Requirements for the outer skin on one face of a padded, U-shaped case handle. A second skin of the same shape covers the other face, and the two are sewn together round the edge.

- Inside is a flat core 4 mm thick, with a foam pad of half-elliptical section on each face
- Middle: 18.5 mm wide, pad 6.5 mm high; inner edge 30.5 mm from the pivot axis
- Ends: 7.5 mm wide, pad 3.2 mm high, 58.5 mm either side of the middle
- The pivot eyes begin 4.5 mm from the axis and must stay bare to turn in their mounts
- Each mount is a fork, whose floor lies 5 mm from the axis on the wall's side and runs 5.8 mm to either side of it
- The pivot axis is 10.5 mm from the case wall; fingers need at least 30 mm between the wall and the grip
- The handle also folds flat against that wall
- It carries no weight, but takes sweat and rubbing
- 10,000 a year

A flat sheet will not wrap a curved, tapering bar in one piece without creases. Splitting the skin at the handle's mid-plane leaves a shallow shell, which 0.5 mm PU leatherette can take when stretched over a form and trimmed.

The shell follows the pad's half ellipse, drops straight past the core's edge to the mid-plane, then turns out into a flat welt. The welt reaches 3 mm from the core, enough for a seam clear of both the core and the cut edge.

At the middle this makes the grip 24.5 mm wide. Its inner edge is 27.5 mm from the axis, so the fingers have 38 mm to the wall. The shell stands 9 mm from the mid-plane, inside the 10.5 mm available when folded.

It stops at the eyes, where any cloth would rub in the mounts.

Its ends are lower than the brief's pad. At 3.2 mm they would stand 2 + 3.2 + 0.5 = 5.7 mm from the mid-plane, and the fork's floor is only 5 mm away, so with the handle folded the skin would be pressed in by 0.7 mm and rub there. The height at the ends is therefore 1.5 mm here, and the foam pad's designer is asked to bring its ends down from 3.2 to 1.5 mm too. The skin then begins 2 + 1.5 + 0.5 = 4 mm from the mid-plane, 1 mm clear of the floor. It rises from there, but still has about 0.5 mm at the floor's edge.

The model, in FreeCAD:

```python
"""Handle cover."""

import math

import FreeCAD as App
import Part
from FreeCAD import Vector

HIDE = 0.5  # thickness of the leatherette
HANDLE_X = 58.5
EYE_W, EYE_R, WELT = 13.5, 4.5, 3
SPINE = 4
GRIP = [  # stations from one eye to the middle: inner edge, outer edge, height of the pad
    ((HANDLE_X - EYE_W / 2, -EYE_R), (HANDLE_X + EYE_W / 2, -EYE_R), 1.5),  # low, to clear the fork's floor when folded
    ((49, -13), (64.5, -16), 4),
    ((46, -20), (59.5, -29.5), 5),
    ((40, -25), (48.5, -42), 6),
    ((29, -27.5), (32, -49.5), 6.5),
    ((15, -27.5), (16, -51.5), 6.5),
    ((0, -27.5), (0, -52), 6.5),
]
SIDES = (-1, 1)


def cover_section(width, height):
    edges = []
    for grow, s in zip((0, HIDE), SIDES):
        ellipse = Part.Ellipse(Vector(0, SPINE / 2, 0), width / 2 + grow, height + grow)
        edges.append(ellipse.toShape(0, math.pi))
        welt = [(0, SPINE / 2), (0, 0), (WELT, 0), (WELT, HIDE), (HIDE, HIDE), (HIDE, SPINE / 2)]
        points = [Vector(s * (width / 2 + x), z, 0) for x, z in welt]
        edges += [Part.LineSegment(p, q).toShape() for p, q in zip(points, points[1:])]
    return Part.Wire(edges)


rows = [(Vector(*a, 0), Vector(*b, 0), h) for a, b, h in GRIP]
rows += [(Vector(-a.x, a.y, 0), Vector(-b.x, b.y, 0), h) for a, b, h in rows[-2::-1]]

sections = []
for a, b, height in rows:
    across = b - a
    up = Vector(0, 0, 1)
    section = cover_section(across.Length - 2 * WELT, height)
    section.Placement = App.Placement((a + b) * 0.5, App.Rotation(across, up, across.cross(up), "XYZ"))
    sections.append(section)

result = Part.makeLoft(sections, True, False, False, 8)
Part.show(result)
```
